- Fixes a disc magnet, 5 mm across and 2 mm thick, to the end of a small wire arm that is flipped onto a lamp to switch it.
- Datum: centreline of the arm's crossbar, 2 mm round wire, straight for 14.4 mm.
- The wire's two ends face each other at mid-length with a 2 mm gap. The clip must also join them.
- Magnet centre 3.6 mm from the datum, toward the arm's pivot, its flat faces parallel to the arm.
- The clip lands on a flat dot, with the crossbar's centre 1 to 1.5 mm above it and the arm sloping down 11.8°.
- From 4.5 mm toward the pivot, a metal lid edge stands 0.7 mm above the dot. Clear it.
- Must not shield or divert the field.
- Pushed by fingers, left in rain.
- Quantity: 200,000 a year.

I fold one strip of 0.3 mm stainless 304 round the crossbar. It resists rain and hardly disturbs the field, and a multi-slide can blank it and fold it to an open U.

The sleeve is 13 mm long, so each wire end has 5.5 mm inside it. Its 2.6 mm outside diameter puts the bar's centre 1.3 mm above the dot.

Two tongues, 6 mm wide and 6.5 mm long, leave the sleeve 2 mm apart and take the magnet between them. They reach just past its far edge, and glue holds it. With the arm at 11.8°, the lower tongue passes about 0.2 mm clear of the lid's edge; play that lets the arm lie 3° flatter would use that up.

Slits of 0.6 mm separate the tongues from four ears, each 2.9 mm wide, two at either end. The ears can then be crimped round the wire without bending the tongues. They meet at a 0.2 mm seam. The crimp alone could let a finger turn the clip on the round wire, so the magnet's glue must also run into the sleeve and lock it. The tongues' corners are rounded 0.8 mm for fingers.

The model, in CadQuery:

```python
"""Magnet clip. A sleeve that joins the ends of the arm's wire, with two tongues that hold the magnet."""

import cadquery as cq

SHEET = 0.3
WIRE = 2  # spring-hard stainless
CLIP_W, CLIP_SLIT, CLIP_SEAM = 13, 0.6, 0.2
TONGUE_W, TONGUE_L, TONGUE_CORNER = 6, 6.5, 0.8

r = WIRE / 2
sleeve = (
    cq.Workplane("XZ")
    .circle(r + SHEET)
    .circle(r)
    .extrude(CLIP_W / 2, both=True)
)
slit = cq.Workplane(origin=(-r - SHEET, 0, 0)).box(
    2 * (r + SHEET), TONGUE_W + 2 * CLIP_SLIT, 2 * WIRE
)
seam = cq.Workplane(origin=(-r - SHEET, 0, 0)).box(WIRE, CLIP_W, CLIP_SEAM)

tongue = (
    cq.Workplane(origin=(-TONGUE_L, 0, r))
    .box(TONGUE_L, TONGUE_W, SHEET, centered=(False, True, False))
    .faces("<X")
    .edges("|Z")
    .fillet(TONGUE_CORNER)
)

clip = sleeve.cut(slit).cut(seam).union(tongue).union(tongue.mirror("XY"))

result = clip
```
